Behind an instrument's filtered air inlet, a fan stands off the rear panel, and the gap between them would let it draw unfiltered air from inside the case. Design the seal that closes this gap, for 1,000 instruments a year with one each, in air of 15 to 30 °C. From the fan's centre: the panel's opening is 54 mm across, the fan's frame is 60 mm square with a 57 mm air passage, and four round standoffs of 7.1 mm on a 50 mm square hold the frame 8.5 mm from the panel; a bracket on the panel begins 31.8 mm to one side.

The seal has to fill an 8.5 mm gap all round the air's path, and nothing but the fan's own screws presses on it. A soft closed-cell foam does that, die-cut from sheet as a flat ring with four holes.

It is 10 mm thick when free, so the standoffs let the fan squeeze it by 1.5 mm, or 15%. That takes up unevenness at both faces without bending the fan's frame.

The bore is 55 mm. It stays clear of the panel's 54 mm opening, yet covers the fan's rim, which is only 1.5 mm wide at the middle of each side; a bore of 60 mm would miss it there.

The outside is 63 mm square, which leaves 2.95 mm of foam beyond the standoff holes. At the fan's own 60 mm only 1.45 mm would remain, a weak strip to pull over four posts. The holes match the standoffs at 7.1 mm, so the posts hold the seal in place while the fan goes on.

The model, in build123d:

```python
"""Fan seal. Closes the gap between panel and fan, so that all air comes through the filter"""

from build123d import *

FAN_PITCH = 50
FAN_POST, FAN_SEAL = (7.1, 1.55, 10), (63, 55, 10)  # clinch standoff M4; side, bore and free thickness of the foam
CUT = Mode.SUBTRACT


def both(half):
    """A half outline followed by its mirror image."""
    return [*half, *((-x, y) for x, y in reversed(half) if x)]


def square(x, y, pitch):
    return [(x + i * pitch / 2, y + j * pitch / 2) for i in (-1, 1) for j in (-1, 1)]


def rods(points, d, z0, z1, plane=Plane.XY):
    """Cylinders from z0 to z1 over a plane: holes when cut, bosses when added."""
    return [plane * Pos(x, y, min(z0, z1)) * Solid.make_cylinder(d / 2, abs(z1 - z0)) for x, y in points]


def rod(d, z0, z1, plane=Plane.XY):
    return rods([(0, 0)], d, z0, z1, plane)


def outline(points, r=0):
    """A face through the corners, which are rounded to r."""
    face = Face(Wire.make_polygon(points))
    face = face if face.normal_at().Z > 0 else Face(Wire.make_polygon(points[::-1]))
    return face.fillet_2d(r, face.vertices()) if r else face


def about(centre, points, turn=1):
    return [(centre[0] + turn * x, centre[1] + turn * y) for x, y in points]


def rounded(x, y, width, height, r):
    return outline(about((x, y), both([(width / 2, -height / 2), (width / 2, height / 2)])), r)


side, bore, thick = FAN_SEAL
with BuildPart() as seal:
    extrude(rounded(0, 0, side, side, 4), thick)
    add(rod(bore, 0, thick) + rods(square(0, 0, FAN_PITCH), FAN_POST[0], 0, thick), mode=CUT)

result = seal.part
```
